This level plate closes the top of a robot's base and is clamped between two frames below and four M8 posts that carry a 40 kg unit above. From the robot's centre, y rearward, the posts stand at (±98, −40) and (±98, 150); a knock can load each with 360 N up or down. A lidar body 60 mm square rises through at (0, −155), and its bracket takes M4 screws on a 106 × 36 grid round that point. A cover above needs M4 threads on a 300 × 200 grid about the centre. M4 studs point down in pairs: 18 mm apart about (±195, 56) and (43, 199), and at (135, 127) and (185, 127). Vertical pipes pass at (−40, 197), 25 mm across, and (−92, 200), 20 mm. The shell round it leaves 225 mm from the centre to each side. 300 a year.

The posts squeeze this plate straight onto the frames, so it sees mostly compression: 360 N and a quarter of the 40 kg make about 460 N on a 16 mm face, or 3.2 MPa. Tightening the posts adds far more: at 10 N m an M8 thread clamps with about 6.3 kN, or 43 MPa on that face, still well below the 160 MPa that 5052-H32 bears before it yields. Stiffness and weight matter more, and 3 mm of 5052 aluminium weighs about a third of steel that thick. It is laser-cut and anodised, with no bends.

The outline follows the robot's bulged square at 212 mm from the centre. The lidar gets a 62 mm square window, 1 mm clear all round.

The two pipes stand so near the rear edge that closed holes don't work: one would break out, and the other would leave a web of about half a millimetre. Both become slots open to the rear.

The M4 threads are pressed-in nuts in 5.4 mm holes, and the studs are pressed into 4 mm holes, so everything hung below can be fitted from one side.

The part in FreeCAD (millimetres):

```python
"""Deck."""

import math
import FreeCAD as App
import Part
from FreeCAD import Vector

BODY_HALF, SIDE_R, CORNER_R = 235, 900, 120
SIDE_OFF = SIDE_R - BODY_HALF
CORNER_AT = (math.sqrt(2 * (SIDE_R - CORNER_R) ** 2 - SIDE_OFF**2) - SIDE_OFF) / 2
SIDE_ANGLE = math.degrees(math.atan2(CORNER_AT, CORNER_AT + SIDE_OFF))
WALL = 3
SHEET = 2
CLEAR = {3: 3.4, 4: 4.5, 5: 5.5, 6: 6.6, 8: 8.4}
CLINCH = {4: (5.4, 7.9, 2), 5: (6.4, 8.7, 2), 8: (10.5, 14, 5.5)}  # shank, body, height
HEM_Z = 32
HEM_HALF = 243
BASE_TOP = 234
BASE_DRAFT = 2
TONGUE = (44, 160)
LINER_SCREWS = (300, 200)
PANEL_SCREW_Y, PANEL_SCREW_X, PANEL_SCREW_DROP = 59, 45, 17  # at the sides, at the rear, below the deck
BRACKET_W = 32
BRACKET_STUDS = (18, 32)
DECK_T, DECK_HALF = 3, 212
DECK_TOP = BASE_TOP - WALL
DECK_Z = DECK_TOP - DECK_T
FRAME_Y = 55
POST_X = 98
POST_PITCH = 190
LIDAR_Y = -155
LIDAR_BODY = (60, 50)
STIRRUP_SCREWS = (106, 36)
PLUG_PANEL_AT = (160, 140)
PLUG_PANEL_STUDS = (50, 13)
CONDUIT_AT = (-40, 197)
CONDUIT_D = 25
DOWNPIPE_D = 20
DOWNPIPE_AT = (-92, 200)

X_AXIS, Z_AXIS = Vector(1, 0, 0), Vector(0, 0, 1)


def grid(dx, dy, x=0, y=0):
    return [(x + i * dx / 2, y + j * dy / 2) for i in (1, -1) for j in (-1, 1)]


def move(x, y, z=0):
    return App.Placement(Vector(x, y, z), App.Rotation())


def rotate(axis, angle):
    return App.Placement(Vector(0, 0, 0), App.Rotation(axis, angle))


LEAN_SIN, LEAN_COS = math.sin(math.radians(BASE_DRAFT)), math.cos(math.radians(BASE_DRAFT))
BRACKET_KNEE = Vector((PANEL_SCREW_DROP - (1 - LEAN_SIN) * SHEET / 2) / LEAN_COS, -SHEET / 2, 0)
POSTS = grid(2 * POST_X, POST_PITCH, y=FRAME_Y)
STIRRUP_BOLTS = grid(*STIRRUP_SCREWS, y=LIDAR_Y)


def plan(half):
    """The robot's outline, at that distance from the middle to each side."""
    arcs = []
    for a in (0, 90, 180, 270):
        turn = App.Rotation(Z_AXIS, a)
        side = turn.multVec(Vector(-SIDE_OFF, 0, 0))
        corner = turn.multVec(Vector(CORNER_AT, CORNER_AT, 0))
        arcs.append(Part.makeCircle(SIDE_OFF + half, side, Z_AXIS, a - SIDE_ANGLE, a + SIDE_ANGLE))
        arcs.append(Part.makeCircle(CORNER_R + half - BODY_HALF, corner, Z_AXIS, a + SIDE_ANGLE, a + 90 - SIDE_ANGLE))
    return Part.Face(Part.Wire(arcs))


def on_side(x, z, half, lean):
    """A place on the front arc: z points outward and y up."""
    turn = math.degrees(math.asin(x / (SIDE_OFF + half)))
    return move(0, SIDE_OFF) * rotate(Z_AXIS, turn) * move(0, -SIDE_OFF - half, z) * rotate(X_AXIS, 90 - lean)


def on_base(x, z):
    return on_side(x, z, HEM_HALF - (z - HEM_Z) * math.tan(math.radians(BASE_DRAFT)), BASE_DRAFT)


def sag(width):
    """How far a flat piece of that width stands off the inside of a side arc."""
    return width**2 / 8 / (SIDE_R - WALL)


PANEL_FIXINGS = [*[(s * 90, s * PANEL_SCREW_Y, 2 * WALL + sag(TONGUE[0])) for s in (1, -1)], (180, -PANEL_SCREW_X, WALL + sag(BRACKET_W))]
PANEL_SCREWS = [rotate(Z_AXIS, turn) * on_base(x, DECK_Z - PANEL_SCREW_DROP + depth * LEAN_SIN) for turn, x, depth in PANEL_FIXINGS]
BRACKETS = [p * move(0, 0, -depth) for p, (_, _, depth) in zip(PANEL_SCREWS, PANEL_FIXINGS)]
BRACKET_FEET = [move(0, BRACKET_KNEE.x, BRACKET_KNEE.y) * rotate(X_AXIS, BASE_DRAFT - 90) * move(s * BRACKET_STUDS[0] / 2, BRACKET_STUDS[1]) for s in (1, -1)]
BRACKET_BOLTS = [((b * foot).Base.x, (b * foot).Base.y) for b in BRACKETS for foot in BRACKET_FEET]
DECK_STUDS = [*BRACKET_BOLTS, *[(PLUG_PANEL_AT[0] + s * PLUG_PANEL_STUDS[0] / 2, PLUG_PANEL_AT[1] - PLUG_PANEL_STUDS[1]) for s in (1, -1)]]


def notch(x, y, d):
    """A round-bottomed slot that runs out through the rear edge."""
    r = d / 2 + 1
    left, right = Vector(x - r, y, 0), Vector(x + r, y, 0)
    arc = Part.Arc(left, Vector(x, y - r, 0), right).toShape()
    sides = Part.makePolygon([right, Vector(x + r, y + d, 0), Vector(x - r, y + d, 0), left])
    return Part.Face(Part.Wire([arc] + sides.Edges)).extrude(Vector(0, 0, DECK_T))


deck = plan(DECK_HALF).extrude(Vector(0, 0, DECK_T))

size = LIDAR_BODY[0] + 2
window = Part.makeBox(size, size, DECK_T, Vector(-size / 2, LIDAR_Y - size / 2, 0))
window = window.makeFillet(5, [e for e in window.Edges if e.BoundBox.ZLength > DECK_T / 2])

cuts = [window]
for (x, y), d in ((DOWNPIPE_AT, DOWNPIPE_D), (CONDUIT_AT, CONDUIT_D)):
    cuts.append(notch(x, y, d))
for places, d in ((POSTS, CLEAR[8]), (STIRRUP_BOLTS + grid(*LINER_SCREWS), CLINCH[4][0]), (DECK_STUDS, 4)):
    for x, y in places:
        cuts.append(Part.makeCylinder(d / 2, DECK_T + 2, Vector(x, y, -1)))

result = deck.cut(cuts).removeSplitter()
Part.show(result)
```
